Design the lower body of a robotic mower, 20,000 a year. It carries everything, keeps out rain and wet grass, and is what people lift the mower by, at the tail: 160 N.

Datum: wheel axle at x 0, z 110; x forward.

- Deck: seals at z 144 round x -88 to 372, y ±108, corners 24; 14 screws. It carries a pinion that must find the idler, so it has 6.4 mm holes for guide pins at x -8, y ±119.
- Wheel drives: faces at y ±116, 45 mm O-ring spigots, screws at ±28 × ±16; motors 36 thick, nearly meeting.
- Battery: 27 × 136 × 69, x -57, from below. A hatch with a gasket closes its pocket, screws at x -69 and -45, y ±80.
- Cutter drum: x 178, seat z 123.5, screws on 128, opening 103. Its shield rises to z 101 within 98 of its axis.
- Idler: x 70, z 135. It turns the cam ring round the drum, which washers keep down at x 178, y ±67, z 143.4.
- Caster bushes: 10 mm, x 335, y ±84, z 102 to 126. Caps with 15 mm O-rings close them above, screws at x 318 and 352.
- Shell posts: 16 mm, necks 10, at (78, ±124, 135) and (300, ±134, 94).
- Boards: screws at x 33 and 109, y ±78, z 152; x 336, y ±52, z 151.
- Charging socket: 10 mm, front, z 124.

One moulding places drives, cutter and casters to each other without adjustment. PP-GF30 is stiff, takes up hardly any water and holds thread-forming screws.

The floor has two levels. At the rear it lies at z = 58, deep enough for battery and motors. From x = 74 forward it rises to 102, just over the shield. Walls are 3 mm with 1.5° of draft, so the mould opens up and down. Slides form the drive spigots and their bosses, and a pin forms the socket's hole.

The battery gets a pocket open below, with a 16 mm hole in its roof for the lead. A groove 4.5 × 3 mm round the rim takes a seal, inside the screws, so that they need no sealing.

The handle is a hood under the tail, open below, about 104 mm wide inside for four fingers. It joins both tail wall and flange. The rear posts stand in cups 6 mm deep; the front ones stand in wells with drains.

Ribs stiffen the front floor, and slotted ribs on the walls hold the cables.

The model, in FreeCAD:

```python
"""Tub."""

import math
import FreeCAD as App
import Part
from FreeCAD import Vector

WALL = 3.0
DRAFT = 0.6  # bosses, ribs and bores
SIDES, QUARTERS = (1, -1), (45, 135, 225, 315)  # left and right; four screws on a circle
TRACK_Z = 15.0  # the wheels stand at this height
BIG_PILOT = 2.8
BIG_BOSS = 7.5
SMALL_PILOT = 2.3
SMALL_BOSS = 6.0
WHEEL_R = 95.0
AXLE_Z = TRACK_Z + WHEEL_R
DRIVE_Y = 116.0
GEARMOTOR_D = 36.0
PLATE_R = 22.5
DRIVE_SCREWS = [(x, y) for x in (-28.0, 28.0) for y in (-16.0, 16.0)]
BODY_X, BODY_Y, BODY_CORNER, SEAM_Z = (-88.0, 372.0), 108.0, 24.0, 144.0
TUB_DRAFT, REAR_FLOOR, FRONT_FLOOR, STEP_X = 1.5, 58.0, 102.0, (58.0, 74.0)
GROOVE_W = 4.5
GROOVE_DEPTH = 3.0
FLANGE_W = 7.0
EAR = 11.0
BODY_SCREWS = [(x, s * (BODY_Y + EAR)) for x in (-55.0, 45.0, 150.0, 250.0, 345.0) for s in SIDES] + [(x, s * y) for x, y in ((BODY_X[0] - EAR, 64.0), (BODY_X[1] + EAR, 45.0)) for s in SIDES]
HANDLE_X, HANDLE_Y, HANDLE_Z = -118.0, 55.0, 108.0  # the carrying handle under the tail
POCKET_X = (-71.3, -42.7)
POCKET_Y = 68.8
POCKET_TOP = 130.0
HATCH_SCREWS = [(x, s * 80.0) for x in (-69.0, -45.0) for s in SIDES]
CHARGE_Z, CHARGE_HOLE = 124.0, 10.2  # the M8 socket for the shell's charging leads, in the tub's front wall
FORK_SLOT, FORK_XS, FORK_Y, FORK_Z = (4.4, 1.6, 14.0), (290.0, 215.0, 140.0), 94.0, 140.0  # cable forks along the tub's sides; their slot's mouth, foot and depth
BATTERY_FORK_X, MOTOR_FORK = -30.0, (-31.0, 55.0, 128.0)
POSTS = [(x, s * y, z) for x, y, z in ((78.0, 124.0, 135.0), (300.0, 134.0, 94.0)) for s in SIDES]  # seats of the shell posts
POST_D = 16.0
POST_NECK = 10.0
POST_CUP = 6.0
POST_WELL = 25.0
POST_DRAIN = 3.0
CASTER_X = 335.0
CASTER_Y = 84.0
TOWER_TOP = 126.0
CAP_EAR = 17.0
DISC_X = 178.0
DRUM_FLANGE = 57.5
COLLAR_TOP = 122.3
DRUM_Z = 123.5
DRUM_PCD = 128.0
MODULE = 2.0
PINION_TEETH = 30
IDLER_TEETH = 48
CAM_TEETH = 60
GEAR_Z = 135.0
GEAR_W = 8.0
IDLER_X = DISC_X - MODULE * (CAM_TEETH + IDLER_TEETH) / 2
DIAL_X = IDLER_X - MODULE * (IDLER_TEETH + PINION_TEETH) / 2
GUIDE_PINS, GUIDE_PIN = [(DIAL_X, s * (BODY_Y + EAR)) for s in SIDES], (6.0, 14.0)  # they place the deck before the pinion meets the idler: diameter and height
KEEPERS = [(DISC_X, s * 67.0) for s in SIDES]  # washers that keep the cam ring down
MAIN_AT = (71.0, 0.0, 152.0)
MAIN_HOLES = [(x, y) for x in (-38.0, 38.0) for y in (-78.0, 78.0)]
SENSOR_AT = (344.0, 0.0, 151.0)
SENSOR_HOLES = [(-8.0, -52.0), (-8.0, 52.0)]


def side_prism(points, half_width=400.0, smooth=()):
    """An outline in (x, z), drawn out to both sides; the corners numbered in smooth are given as (number, radius)."""
    corners = [Vector(x, -half_width, z) for x, z in points]
    prism = Part.Face(Part.makePolygon(corners + corners[:1])).extrude(Vector(0, 2 * half_width, 0))
    for k, radius in smooth:
        middle = Vector(points[k][0], 0, points[k][1])
        prism = prism.makeFillet(radius, [e for e in prism.Edges if (e.CenterOfMass - middle).Length < 0.01])
    return prism


def slope(length, degrees=DRAFT):
    return abs(length) * math.tan(math.radians(degrees))


def polar(radius, degrees):
    return radius * math.cos(math.radians(degrees)), radius * math.sin(math.radians(degrees))


def turned(*points):
    """A solid of revolution about z, from its (radius, z) outline."""
    corners = [Vector(r, 0, z) for r, z in points]
    return Part.Face(Part.makePolygon(corners + corners[:1])).revolve(Vector(0, 0, 0), Vector(0, 0, 1), 360)


def peg(d, root, tip, draft=DRAFT):
    """A drafted boss or core, d across at its tip."""
    return turned((0, root), (d / 2 + slope(tip - root, draft), root), (d / 2, tip), (0, tip))


def bore(d, mouth, end, lead=0.4):
    """A plain hole with a lead-in at its mouth."""
    way = math.copysign(lead, end - mouth)
    return turned((0, mouth), (d / 2 + lead, mouth), (d / 2, mouth + way), (d / 2, end), (0, end))


def rectangle(xs, ys, z, corner=0.0):
    """A rectangular wire at height z, with rounded corners if a radius is given."""
    (x0, x1), (y0, y1) = xs, ys
    if not corner:
        return Part.makePolygon([Vector(x0, y0, z), Vector(x1, y0, z), Vector(x1, y1, z), Vector(x0, y1, z), Vector(x0, y0, z)])
    centres = ((x1 - corner, y0 + corner, 270), (x1 - corner, y1 - corner, 0), (x0 + corner, y1 - corner, 90), (x0 + corner, y0 + corner, 180))
    arcs = [Part.makeCircle(corner, Vector(x, y, z), Vector(0, 0, 1), a, a + 90) for x, y, a in centres]
    lines = [Part.makeLine(a.Vertexes[1].Point, b.Vertexes[0].Point) for a, b in zip(arcs, arcs[1:] + arcs[:1])]
    return Part.Wire([edge for pair in zip(arcs, lines) for edge in pair])


def block(xs, ys, root, tip, corner=0.0, draft=1.0):
    """A drafted block, of the given size at its root."""
    less = slope(tip - root, draft)
    top = rectangle(wider(xs, -less), wider(ys, -less), tip, max(corner - less, 0.2) if corner else 0.0)
    return Part.makeLoft([rectangle(xs, ys, root, corner), top], True, True)


def slot(start, end, width, z):
    """A plate with round ends, from centre to centre, as thick as the wall."""
    a, b = Vector(start[0], start[1], z), Vector(end[0], end[1], z)
    along = (b - a) * (width / 2 / (b - a).Length)
    side = Vector(-along.y, along.x, 0)
    edges = [
        Part.LineSegment(a - side, b - side).toShape(),
        Part.Arc(b - side, b + along, b + side).toShape(),
        Part.LineSegment(b + side, a + side).toShape(),
        Part.Arc(a + side, a - along, a - side).toShape(),
    ]
    return Part.Face(Part.Wire(edges)).extrude(Vector(0, 0, WALL))


def span(half, middle=0.0):
    return middle - half, middle + half


def wider(ends, by):
    return ends[0] - by, ends[1] + by


def across(x, z, side=1):
    """A place whose z axis points sideways, to the left or the right."""
    return App.Placement(Vector(x, 0, z), App.Rotation(Vector(side, 0, 0), Vector(0, 0, -1), Vector(0, side, 0), "ZXY"))


def lengthwise(y, z):
    """A place whose z axis points forward; its x is the mower's y."""
    return App.Placement(Vector(0, y, z), App.Rotation(Vector(0, 1, 0), Vector(0, 0, 1), Vector(1, 0, 0), "ZXY"))


def swung(x, y, z, degrees):
    """A place turned about the vertical."""
    return App.Placement(Vector(x, y, z), App.Rotation(Vector(0, 0, 1), degrees))


def at_each(spots, shape):
    return [shape.transformed(spot.toMatrix()) if isinstance(spot, App.Placement) else shape.translated(Vector(*spot)) for spot in spots]


def holes_of(at, holes):
    return [(at[0] + x, at[1] + y) for x, y in holes]


def wedge_slot(mouth, foot, depth, half_length):
    """A slot along y that narrows downward from z = 0, and pinches the leads that are pushed into it."""
    return side_prism([(-mouth / 2, 0), (-foot / 2, -depth), (foot / 2, -depth), (mouth / 2, 0)], half_length)


def flange(z):
    """The flange that tub and deck share, with an ear for each screw and guide pin."""
    ears = []
    for x, y in (*BODY_SCREWS, *GUIDE_PINS):
        inner = (x, y - math.copysign(EAR, y)) if abs(y) > BODY_Y else (x - math.copysign(EAR, x), y)
        ears.append(slot(inner, (x, y), 10, z))
    return outline_face(FLANGE_W, z).extrude(Vector(0, 0, WALL)).fuse(ears)


TOWERS = [(x, y, MAIN_AT[2]) for x, y in holes_of(MAIN_AT, MAIN_HOLES)] + [(x, y, SENSOR_AT[2]) for x, y in holes_of(SENSOR_AT, SENSOR_HOLES)]
DRUM_SCREWS = [(DISC_X + polar(DRUM_PCD / 2, a)[0], polar(DRUM_PCD / 2, a)[1]) for a in QUARTERS]
CAP_SCREWS = [(CASTER_X + e * CAP_EAR, s * CASTER_Y) for s in SIDES for e in SIDES]
KEEPER_Z = GEAR_Z + GEAR_W + 0.4
FLOOR_RIBS, CRADLE_RIBS = (90.0, 250.0, 276.0, 302.0), (20.0, 55.0)
TUB_OPENINGS = [(DISC_X, 0, COLLAR_TOP, 103), (sum(POCKET_X) / 2, POCKET_Y - 14, POCKET_TOP + WALL, 16)]  # motor cup, battery lead
WELL_DRAINS = [(x + POST_WELL / 2 - POST_DRAIN / 2 - 0.7, y, z) for x, y, z in POSTS[2:]]


def tub_body(wall):
    """The tub as one solid, with the hollows that rise into it from below; with a wall, the room inside."""
    step = [(STEP_X[0] - wall, 40), (STEP_X[0] - wall, REAR_FLOOR), (STEP_X[1] - wall * 0.7, FRONT_FLOOR + wall), (400, FRONT_FLOOR + wall), (400, 40)]
    floor = REAR_FLOOR + wall
    body = block(wider(BODY_X, slope(wall, TUB_DRAFT) - wall), span(BODY_Y + slope(wall, TUB_DRAFT) - wall), SEAM_Z + wall, floor, BODY_CORNER - wall, TUB_DRAFT)
    body = body.makeFillet(5 - wall, [e for e in body.Edges if abs(e.CenterOfMass.z - floor) < 0.01])
    body = body.cut(side_prism(step, smooth=[(2, 3 + wall)]))
    return body.cut([
        block(wider(POCKET_X, wall + 0.8), span(POCKET_Y + wall + 0.8), REAR_FLOOR - 1, POCKET_TOP + wall, 3 + wall, DRAFT),
        *at_each([(DISC_X, 0)], peg(2 * (53 + wall), FRONT_FLOOR - 1, COLLAR_TOP - WALL + wall, 1)),
        *(peg(8 + 2 * wall, REAR_FLOOR - 1, top - 11.5 + wall).translated(Vector(x, y, 0)) for x, y, top in [*TOWERS, (IDLER_X, 0, GEAR_Z + 8.5)]),
    ])


def outline_face(grow, z):
    return Part.Face(rectangle(wider(BODY_X, grow), span(BODY_Y + grow), z, BODY_CORNER + grow))


def handle():
    """A hood for four fingers, open below; it lies behind the battery, 175 from the blades, and the mower hangs from it with the blades turned away."""
    flange_z = SEAM_Z - GROOVE_DEPTH
    hood = block((HANDLE_X, BODY_X[0] + 20), span(HANDLE_Y), flange_z, HANDLE_Z, 10)
    hood = hood.makeFillet(1.2, [e for e in hood.Edges if abs(e.CenterOfMass.z - HANDLE_Z) < 0.01])
    return hood.cut(block((HANDLE_X + WALL + 0.2, BODY_X[0] + 30), span(HANDLE_Y - WALL - 0.2), HANDLE_Z, flange_z - WALL, 7))


def cable_forks():
    """Ribs on the walls, each with a slot, that keep the leads away from the gears and the seal."""
    places = [swung(x, s * FORK_Y, FORK_Z, s * 90) for x in FORK_XS for s in SIDES] + [swung(BATTERY_FORK_X, FORK_Y, FORK_Z, 90)]
    places += [swung(MOTOR_FORK[0], s * MOTOR_FORK[1], MOTOR_FORK[2], 180) for s in SIDES]
    fork = block((-7, 14), span(0.8), 0, REAR_FLOOR - FORK_Z, draft=-DRAFT).cut(wedge_slot(*FORK_SLOT, 3))
    room = tub_body(WALL / 2)
    return [placed.common(room) for placed in at_each(places, fork)]


def drum_locators():
    """Four ribs round the collar that centre the drum's flange, and with it the cam ring."""
    rib = block((54, DRUM_FLANGE + 6.5), span(1.2), FRONT_FLOOR + 1, DRUM_Z + 2, draft=DRAFT)
    seat = bore(2 * DRUM_FLANGE + 0.3, DRUM_Z + 2, COLLAR_TOP).translated(Vector(DISC_X, 0, 0))
    return [placed.cut(seat) for placed in at_each([swung(DISC_X, 0, 0, a) for a in (0, 90, 180, 270)], rib)]


def make_tub():
    flange_z, drives, casters = SEAM_Z - GROOVE_DEPTH - WALL, [across(0, AXLE_Z, s) for s in SIDES], [(CASTER_X, s * CASTER_Y) for s in SIDES]
    drive_screws = [place * App.Placement(Vector(x, y, 0), App.Rotation()) for place in drives for x, y in DRIVE_SCREWS]
    bosses = ((DRUM_SCREWS, DRUM_Z), (CAP_SCREWS, TOWER_TOP), (KEEPERS, KEEPER_Z))

    # the seal's groove, screw bosses, guide pins, the handle, and cups and wells for the shell's posts
    down = Vector(0, 0, -GROOVE_DEPTH)
    lip = outline_face(FLANGE_W, SEAM_Z).extrude(down).cut(outline_face(GROOVE_W, SEAM_Z).extrude(down))
    widths = (POST_D + 4.6, POST_D + 4.6, POST_WELL + 11, POST_WELL + 11)
    lobes = [slot((x, math.copysign(BODY_Y - 10, y)), (x, y), width, flange_z) for (x, y, z), width in zip(POSTS, widths)]
    rim = flange(flange_z).fuse([lip, *lobes])
    pin, tip = GUIDE_PIN[0] / 2, SEAM_Z + GUIDE_PIN[1]
    rim = rim.fuse([
        handle(),
        *at_each(BODY_SCREWS, peg(BIG_BOSS, SEAM_Z, SEAM_Z - 12.5)),
        *at_each(GUIDE_PINS, turned((0, flange_z + 1), (pin + 0.08, flange_z + 1), (pin - 0.1, tip - 2), (pin - 1.2, tip), (0, tip))),
    ])
    for seats, room, depth in ((POSTS[:2], POST_D + 0.1, POST_CUP), (POSTS[2:], POST_WELL, flange_z + WALL - POSTS[2][2])):
        rim = rim.fuse(at_each(seats, peg(room + 4.2, depth - WALL, -WALL, 1)))
        rim = rim.cut([*at_each(seats, peg(room, depth, 0, 1)), *at_each(seats, bore(POST_NECK, 0, -WALL))])
    # ribs that hold a front post's foot upright; when the shell has gone 6, the post leans on the well's rim
    rim = rim.fuse(at_each([swung(*post, a) for post in POSTS[2:] for a in QUARTERS], block((POST_D / 2 + 0.05, POST_WELL / 2 + 1), span(1.1), 0, POST_CUP)))
    rim = rim.cut([*at_each(BODY_SCREWS, bore(BIG_PILOT, SEAM_Z, SEAM_Z - 10.8)), *at_each(WELL_DRAINS, peg(POST_DRAIN, 0, -WALL))])

    # spigots and bosses for the wheel drives
    tub = tub_body(0).fuse([
        rim,
        *at_each(drives, turned((0, 100), (PLATE_R, 100), (PLATE_R, DRIVE_Y - 0.6), (PLATE_R - 0.6, DRIVE_Y), (0, DRIVE_Y))),
        *at_each(drive_screws, peg(BIG_BOSS, 100, DRIVE_Y)),
    ])
    tub = tub.cut([
        tub_body(WALL),
        *at_each(drives, peg(GEARMOTOR_D + 2, DRIVE_Y, 99)),
        *at_each(drive_screws, bore(BIG_PILOT, DRIVE_Y, DRIVE_Y - 10.6)),
    ])

    # bosses inside, and their holes
    tub = tub.fuse([
        *at_each(TOWERS, peg(SMALL_BOSS + 0.5, -10, 0)),
        *at_each([(IDLER_X, 0)], peg(9.5, GEAR_Z - 1, KEEPER_Z)),
        *(boss for spots, top in bosses for boss in at_each(spots, peg(BIG_BOSS, FRONT_FLOOR + 1, top))),
        *at_each(HATCH_SCREWS, peg(BIG_BOSS, REAR_FLOOR + 1, REAR_FLOOR + 12)),
        *at_each(casters, peg(15.5, FRONT_FLOOR + 1, TOWER_TOP)),
        *at_each(casters, peg(BUSH_FLANGE, FRONT_FLOOR + 1, TOWER_TOP + CAP_RING_Z - 1.1)),  # shoulders under the caps' O-rings
        *(block(span(1.1, x), span(BODY_Y - 2.5), FRONT_FLOOR + 1, FRONT_FLOOR + 14, draft=DRAFT) for x in FLOOR_RIBS),
        *(block((POCKET_X[1] + 2, STEP_X[0] - 1.5), span(1.2, s * y), REAR_FLOOR + 1, REAR_FLOOR + 24, draft=DRAFT) for y in CRADLE_RIBS for s in SIDES),
    ])
    tub = tub.fuse([*cable_forks(), *drum_locators()])
    tub = tub.cut([
        *at_each([*TOWERS, (IDLER_X, 0, KEEPER_Z)], bore(SMALL_PILOT, 0, -9.3)),
        *at_each(HATCH_SCREWS, bore(BIG_PILOT, REAR_FLOOR, REAR_FLOOR + 10)),
        *(hole for spots, top in bosses for shape in (bore(BIG_PILOT, top, top - 13), peg(BIG_PILOT - 0.2, FRONT_FLOOR, top - 15.5, 1)) for hole in at_each(spots, shape)),
        *(hole for mouth in (TOWER_TOP, FRONT_FLOOR) for hole in at_each(casters, bore(BUSH_D - 0.08, mouth, TOWER_TOP - 12))),
        *(bore(d, z, z - WALL).translated(Vector(x, y, 0)) for x, y, z, d in TUB_OPENINGS),
        *at_each([lengthwise(0, CHARGE_Z)], bore(CHARGE_HOLE, BODY_X[1] + 1, BODY_X[1] - 2 * WALL)),
    ])
    return tub.removeSplitter()


CAP_RING_Z = -1.1
BUSH_D = 10.0
BUSH_FLANGE = 17.6

result = make_tub()
Part.show(result)
```
